Both ends of an air cylinder that swings a heavy lid need a pivot. The same part serves both, so 100 a year.

Each joint is an aluminium fork, 35 mm wide over its outer faces, with a gap of 14.4 mm. An eye 14 mm wide sits in the gap. Fork and eye are bored 10 mm. The part goes in from one side, with 45 mm free there, and must come out again for service with hand tools. On the far side keep within 6 mm of the fork's face.

The cylinder pulls with up to 1,750 N. At one end the fork turns through about 72° each time the lid moves; at the other it rocks by a few degrees. Vapours of corrosive liquids reach both joints, and nobody will oil them.

A headed pin with a clip meets this: the head stops it on one side, and an E-clip on the other comes off with pliers. It is turned complete, grooved and parted off.

The shank is 9.96 mm, free to turn in the 10 mm bores. In double shear it sees 1,750 / (2 × 77.9) = 11 MPa. Bending governs: with the fork's reactions at mid-cheek, 875 × (12.35 − 3.5) = 7,740 N mm, over a section modulus of 97 mm³, gives 80 MPa. 17-4PH has ample strength for that, resists the vapours, and is hard enough to turn dry.

The head is 14 mm across and 3 mm thick. The groove, 8 mm in diameter and 1.1 mm wide, begins 0.1 mm past the fork's face, so the 1 mm clip leaves little end play. The pin ends 4 mm past the fork, with a 1 mm chamfer to find the eye.

The model, in FreeCAD:

```python
"""Clevis pin."""

import FreeCAD as App
import Part
from FreeCAD import Vector

SLIP = 0.04
FORK_W = 35
PIN_D = 10


def turned(*corners):
    """A contour of (r, z), revolved about z."""
    points = [Vector(x, 0, z) for x, z in corners]
    section = Part.Face(Part.makePolygon(points + points[:1]))
    return section.revolve(Vector(0, 0, 0), Vector(0, 0, 1), 360)


r, end = (PIN_D - SLIP) / 2, -FORK_W - 4
groove_r = 4
groove_top, groove_bottom = -FORK_W - 0.1, -FORK_W - 1.2

pin = turned(
    (0, 3), (7, 3), (7, 0), (r, 0),
    (r, groove_top), (groove_r, groove_top), (groove_r, groove_bottom), (r, groove_bottom),
    (r, end + 1), (r - 1, end), (0, end),
)

result = pin
Part.show(result)
```
